- Purpose: press a thin aerial wire onto the sticky front of a film tail that hangs below a circuit board, and close the tail.
- Datum: middle of the board's foot, x right, y up, in mm.
- The tail's edges: left (-13.3, -12.5), (-5.5, -12.5), (-5.5, -23.5), (-8, -33.5); right (1.6, -33.5), (3, -23.5), (6.8, -11).
- The 0.14 mm wire enters at (0, -3.5), passes (-2.5, -20.5) and leaves at the lower end.
- A tape 0.06 thick already covers the tail from y = -11 upwards. It lies flat up to y = -3, then climbs onto the board.
- The wire hangs with 0.57 g, and pulls with 0.1 N in a launch jerk.
- Needed: 20 a year. Air down to -50 °C.

The wire has no clamp, so its grip comes from the length of adhesive along it. The cover holds it directly from y = -11 to -32.5, just short of the tail's end, which is 21.5 mm. Whether adhesive alone stands the 0.1 N jerk and weeks of swinging in the cold is open and needs a pull test.

Upwards it laps 7.5 mm over the tape already there, so no gap opens across the wire. It stops at y = -3.5, half a millimetre before that tape starts to climb, and so stays flat. A crease between y = -12 and -11.5 takes the step of one film thickness.

Below y = -12.5 its edges match the tail's, which leaves no bare adhesive there. Just above, the tail steps out to x = -13.3, and the cover steps out with it. If its left edge ran straight up from x = -5.5, a strip 7.8 mm wide and 1.5 mm high, up to the tape at y = -11, would stay sticky.

It is adhesive PET film, 0.06 mm thick, with the adhesive to the back, and is laser-cut from the roll.

The part in CadQuery (millimetres):

```python
"""Tail cover."""

import math

import cadquery as cq

TAIL_L = 33.5
BOARD_W = 20
DIPOLE_D = 0.14  # 36 AWG, 0.127 of copper under its enamel
TAPE_T, FOLD_R = 0.06, 0.5
FOOT_FROM = -11
TAIL_LAP_TO = -3.5
TAIL_LEFT = -13.3  # the tail steps out to here, and the cover with it
TAIL_RIM = [(-5.5, -12.5), (-5.5, -23.5), (-8, -TAIL_L), (1.6, -TAIL_L), (3, -23.5), (6.8, FOOT_FROM)]
TAIL_COVER = [(TAIL_LEFT, -12.5), *TAIL_RIM, (6.8, TAIL_LAP_TO), (TAIL_LEFT, TAIL_LAP_TO)]
FIRST_LAYER = DIPOLE_D
SECOND_LAYER = DIPOLE_D + TAPE_T


def over(y, z):
    """A point in the middle of a film that lies on a face at height z."""
    return (y, z + TAPE_T / 2)


TAIL_DRAPE = [over(-TAIL_L, FIRST_LAYER), over(FOOT_FROM - 1, FIRST_LAYER), over(FOOT_FROM - 0.5, SECOND_LAYER), over(TAIL_LAP_TO, SECOND_LAYER)]


def film_side(drape, radius, offset):
    """The ends of the lines and arcs of a film that steps up once, at an offset above its middle line."""
    (y0, _), (y1, z1), (y2, z2), (y3, _) = drape
    slope = math.atan2(z2 - z1, y2 - y1)
    setback = radius * math.tan(slope / 2)
    low_r, high_r = radius - offset, radius + offset
    low_y, high_y = y1 - setback, y2 + setback
    return [
        (y0, z1 + offset),
        (low_y, z1 + offset),
        (low_y + low_r * math.sin(slope), z1 + radius - low_r * math.cos(slope)),
        (high_y - high_r * math.sin(slope), z2 - radius + high_r * math.cos(slope)),
        (high_y, z2 + offset),
        (y3, z2 + offset),
    ]


def film_section(drape, radius):
    """A film seen on edge: its middle line, rounded at each fold, with half the thickness to each side."""
    under = film_side(drape, radius, -TAPE_T / 2)
    top = film_side(drape, radius, TAPE_T / 2)
    return (
        cq.Workplane("YZ")
        .moveTo(*under[0])
        .lineTo(*under[1])
        .tangentArcPoint(under[2], relative=False)
        .lineTo(*under[3])
        .tangentArcPoint(under[4], relative=False)
        .lineTo(*under[5])
        .lineTo(*top[5])
        .lineTo(*top[4])
        .tangentArcPoint(top[3], relative=False)
        .lineTo(*top[2])
        .tangentArcPoint(top[1], relative=False)
        .lineTo(*top[0])
        .close()
    )


outline = cq.Workplane("XY").polyline(TAIL_COVER).close().extrude(BOARD_W, both=True)

result = film_section(TAIL_DRAPE, FOLD_R).extrude(2 * BOARD_W, both=True).intersect(outline)
```
